This side plate carries one end of an unloading belt, and two gear motors, on a cutting machine.

Datum (x, z): the lower corner at the suction tub, in mm.
- Welded to the tub's end wall at x = 0, and to cross tubes 100 wide below it at x = 812 and 1,187.
- First roller: 29 mm journal at (92, 507), lowered in from above; bearing on two M14 screws, 99 apart.
- Nose roller: 25 mm axle at (1,870, 507), with 29 mm of outward take-up.
- Belt motor at (448, 312): pilot 130, four M10 on 165.
- Conveyor motor at (206, 170): pilot 180, four M12 on 215, sliding 4 mm either way along x.
- Exhaust pipe, 108 mm, at (680, 340); a cable way of about 55 mm at (680, 115).
- Two valves at (742, 230) and (802, 230), each on two M5 screws 38 apart.
- Cooling air crosses between x = 870 and 1,150.
- A frame tube, 40 mm square, crosses at x = 1,197 to 1,237, with its top at z = 443.5.
- Foot room: nothing below z = 440 beyond x = 1,260. Top at most 550, end at most 1,940.
- At the nose: 880 N down, 1,000 N inward.

Every interface lies in one plane, so one laser-cut plate can hold them all in register. S235 welds to the tub, and 10 mm gives all screws but the conveyor motor's a thread in the plate itself.

Beyond x = 1,197 the plate narrows to an arm 98 mm high, which passes over the frame tube and leaves the foot room. With the take-up fully out, the nose load acts 702 mm out: 880 x 702 = 618 N m, on a modulus of 10 x 98² / 6 = 16,000 mm³. That is 39 MPa, plus 1 MPa from the belt's pull.

The first roller drops into an open slot 30 mm wide. The nose axle has a closed slot, 25.3 mm high, for its take-up. The conveyor motor's pilot hole and screw holes are lengthened by 8 mm along x, so that it can slide to set its chain. The belt motor sits in a round hole with tapped threads. An opening of 290 x 333 mm with 20 mm corners passes the cooling air.

The part in CadQuery (millimetres):

```python
"""Far cheek, drawn in the machine's coordinates: the brief's datum lies at x = 3138, z = 250, and the plate from y = 1010 to 1020."""

import cadquery as cq

BED_Z = 800
NOSE_END = 5070
SKIN = 1.5
LEDGE_Z = 695
CLEARANCE = {3: 3.4, 4: 4.5, 5: 5.5, 6: 6.6, 8: 9, 10: 11, 12: 13.5, 14: 16}
FRAME_Z, CROSS_TUBE = 150, 100
TUB_Z = FRAME_Z + CROSS_TUBE
SILL = 40
SILL_TOP = TUB_Z + SILL
BAR_TOP = LEDGE_Z - SKIN
FRAME_END = 4375
PLATE = 10
TUB_END = 3138
TOP_Z = BED_Z - 2
CHEEK_Y = 1010
CHEEK_OUT = CHEEK_Y + PLATE
CONVEYOR_MOTOR = (3344, 420)
MOTOR_SLIDE = 4
ROLLER_D = 80
BELT = 3
ROLLER_Z, FIRST_ROLLER_X, NOSE_ROLLER_X = BED_Z - BELT - ROLLER_D / 2, 3230, 5008
BELT_TAKE_UP = 29
BELT_RAIL_Z = 697
BELT_MOTOR = (3586, 562)
EXHAUST_X = 3818
EXHAUST_Z = 590
EXHAUST_D = 108
MAST_ARM_Z = 330
BAY_ZS = (SILL_TOP + 8, BAR_TOP - SILL - 6)
BAY_XS = ((3160, 3920), (3980, 4320))


def face_at(x, z):
    """A workplane on the cheek's outer face, with its normal into the plate."""
    return cq.Workplane("XZ", origin=(x, CHEEK_OUT, z))


def cheek():
    """The side of the base, running out into the cantilever that carries the belt."""
    nose, foot = NOSE_END - 4, BELT_RAIL_Z + 3
    r = (TOP_Z - foot) / 2
    slot = (FIRST_ROLLER_X - 15, FIRST_ROLLER_X + 15)
    body = (
        face_at(0, 0)
        .moveTo(TUB_END, TUB_Z)
        .lineTo(FRAME_END - SILL, TUB_Z)
        .lineTo(FRAME_END - SILL, foot)
        .lineTo(nose - r, foot)
        .threePointArc((nose, foot + r), (nose - r, TOP_Z))
        .lineTo(slot[1], TOP_Z)
        .lineTo(slot[1], ROLLER_Z)
        .threePointArc((FIRST_ROLLER_X, ROLLER_Z - 15), (slot[0], ROLLER_Z))
        .lineTo(slot[0], TOP_Z)
        .lineTo(TUB_END, TOP_Z)
        .close()
        .extrude(PLATE)
    )

    x0, x1 = NOSE_ROLLER_X - 40, NOSE_ROLLER_X + BELT_TAKE_UP + 12.65
    take_up = face_at((x0 + x1) / 2, ROLLER_Z).slot2D(x1 - x0, 25.3).extrude(PLATE)

    (x0, x1), (z0, z1) = BAY_XS[1], BAY_ZS
    bay = (
        face_at((x0 + x1) / 2, (z0 + z1) / 2)
        .rect(x1 - x0 - 50, z1 - z0 - 16)
        .extrude(PLATE)
        .edges("|Y")
        .fillet(20)
    )

    bearing_taps = (
        face_at(FIRST_ROLLER_X, ROLLER_Z)
        .pushPoints([(-49.5, 0), (49.5, 0)])
        .circle(14 / 2)
        .extrude(PLATE)
    )
    return body.cut(take_up).cut(bay).cut(bearing_taps)


plate = cheek()
for (x, z), d in ((BELT_MOTOR, 130.4), ((EXHAUST_X, EXHAUST_Z), EXHAUST_D + 1), ((EXHAUST_X, MAST_ARM_Z + 35), 56)):
    plate = plate.cut(face_at(x, z).circle(d / 2).extrude(PLATE))

# slots for the gear motor's pilot and screws
pilot = face_at(*CONVEYOR_MOTOR).slot2D(180.4 + 2 * MOTOR_SLIDE, 180.4).extrude(PLATE)
motor_slots = (
    face_at(*CONVEYOR_MOTOR)
    .polarArray(215 / 2, 45, 360, 4, rotate=False)
    .slot2D(CLEARANCE[12] + 2 * MOTOR_SLIDE, CLEARANCE[12])
    .extrude(PLATE)
)
plate = plate.cut(pilot).cut(motor_slots)

belt_motor_taps = face_at(*BELT_MOTOR).polarArray(165 / 2, 45, 360, 4).circle(10 / 2).extrude(PLATE)
valve_taps = (
    face_at(0, 480)
    .pushPoints([(x + dx, 0) for x in (3940, 3880) for dx in (-19, 19)])
    .circle(5 / 2)
    .extrude(PLATE)
)
plate = plate.cut(belt_motor_taps).cut(valve_taps)

result = plate
```
